This closes the blind end of a grab's cylinder and ties it to a yoke. All distances run along the cylinder from the yoke's lever pins.

- The barrel, 85 mm bore and 100 mm outside, begins at 183 and leads back towards the pins.
- The piston must stop at 171. Behind it stand 34 mm of rod end and a nut 53 mm over its corners.
- The yoke's wall runs from 268 to 302, with a 70 mm seat, a 42.5 mm hole and a 6 mm dowel hole 28 mm beside it. Outside goes an M42 × 2 nut, 43 mm high.
- A check valve lies on top, 36 mm above the axis, from 197 outward. Its port is at 224, sealed by a 13 × 2.5 O-ring, with M8 screws 21 mm either side.

Oil reaches 32 MPa: 182 kN push, 103 kN pull. The barrel joint is permanent and leak-tight. We make 400 a year.

Nearly everything here is round, so it is turned from S355, which welds to the barrel. A spigot 12 mm long centres the barrel and ends at 171, where the piston lands. A pocket 58 mm wide and 36 mm deep swallows the rod's nut.

At the far end a shoulder pushes the yoke: 182 kN on a ring of 68 over 42.5 mm is 82 MPa. The M42 stud through the yoke takes the pull. A dowel hole beside it keeps the valve upright.

The valve's flat is milled after welding and stops at 195. The weld, in a groove with 5 mm bevels, so has a full round shoulder. Between flat and pocket 7 mm of steel remain, about 32 × 29 / 7 = 133 MPa.

Oil enters by a 10 mm hole under the valve and reaches the pocket through a 12 mm bore on the axis.

The part in CadQuery (millimetres):

```python
"""Cylinder base."""

import math
import cadquery as cq

LEAD = 1  # lead-in chamfer
YOKE_WEB_IN = 268
YOKE_SEAT_D = 70
STUD_D = 42
STUD_END = 353
BASE_DOWEL_D, BASE_DOWEL_L, BASE_DOWEL_Y = 6, 16, 28  # keeps the valve upright in its yoke; it lies beside the stud, where the yoke is bent least
BORE = 85
BASE_D, BASE_FRONT, BASE_SPIGOT, BASE_BEVEL = 100, -183, 12, 5
BASE_FLAT, BASE_FLAT_END = 36, -195  # the valve's flat stops short of the weld, which has a full shoulder all round
BASE_POCKET_D, BASE_POCKET_L = 58, 36
VALVE_PORT_X = -224
VALVE_SCREW_Y = 21
OIL_D = 10
BASE_FACE = BASE_FRONT + BASE_SPIGOT


def turned(profile, axis="Z"):
    """The solid of revolution of (radius, length) points."""
    points = [(r, z) if axis == "Z" else (z, r) for r, z in profile]
    end = (0, 1) if axis == "Z" else (1, 0)
    return cq.Workplane("XZ").polyline(points).close().revolve(360, (0, 0), end)


def drilling(at, way, d, depth, point=118):
    """The room that a drill leaves: full diameter to depth, then its point."""
    tip = d / 2 / math.tan(math.radians(point / 2))
    tool = turned([(0, -2), (d / 2, -2), (d / 2, depth), (0, depth + tip)])
    return tool.val().moved(cq.Location(cq.Plane(at, normal=way)))


def tapping(at, way, d, pitch, thread, depth):
    """A blind tapped hole: the thread at its major diameter, and the core hole beyond."""
    core = d - pitch
    tool = turned([(0, -2), (d / 2, -2), (d / 2, thread), (core / 2, thread), (core / 2, depth), (0, depth + 0.3 * core)])
    return tool.val().moved(cq.Location(cq.Plane(at, normal=way)))


BASE_OUT = [(0, -STUD_END), (STUD_D / 2 - 2, -STUD_END), (STUD_D / 2, 2 - STUD_END), (STUD_D / 2, -YOKE_WEB_IN), (YOKE_SEAT_D / 2 - 1, -YOKE_WEB_IN), (YOKE_SEAT_D / 2 - 1, 5 - YOKE_WEB_IN), (BASE_D / 2, 9 - YOKE_WEB_IN),
            (BASE_D / 2, BASE_FRONT - BASE_BEVEL), (BASE_D / 2 - BASE_BEVEL, BASE_FRONT), (BORE / 2 - 0.1, BASE_FRONT), (BORE / 2 - 0.1, BASE_FACE - LEAD), (BORE / 2 - 0.1 - LEAD, BASE_FACE)]
BASE_IN = [(BASE_POCKET_D / 2, BASE_FACE), (BASE_POCKET_D / 2, BASE_FACE - BASE_POCKET_L), (0, BASE_FACE - BASE_POCKET_L)]
PORT_RING_ID, PORT_RING_CORD, PORT_RING_SEAT = 13, 2.5, 1.9  # O-ring under the valve
BASE_DUCT_D = 12
BASE_DOWEL_HOLE = ((-YOKE_WEB_IN, -BASE_DOWEL_Y, 0), (1, 0, 0), BASE_DOWEL_D, BASE_DOWEL_L / 2 + 1)

flat = cq.Workplane("XY", origin=(BASE_FLAT_END - 100, 0, BASE_FLAT)).box(100, BASE_D, BASE_D, centered=(False, True, False))
ring_seat = cq.Workplane("XY", origin=(VALVE_PORT_X, 0, BASE_FLAT)).circle(PORT_RING_ID / 2 + PORT_RING_CORD).extrude(-PORT_RING_SEAT)

base = (
    turned(BASE_OUT + BASE_IN, "X")
    .cut(flat)
    .cut(drilling((BASE_FACE, 0, 0), (-1, 0, 0), BASE_DUCT_D, BASE_FACE - VALVE_PORT_X + 6))
    .cut(drilling((VALVE_PORT_X, 0, BASE_FLAT), (0, 0, -1), OIL_D, BASE_FLAT))
    .cut(ring_seat)
)
for side in (-1, 1):
    base = base.cut(tapping((VALVE_PORT_X, side * VALVE_SCREW_Y, BASE_FLAT), (0, 0, -1), 8, 1.25, 17, 20))
base = base.cut(drilling(*BASE_DOWEL_HOLE))

result = base
```
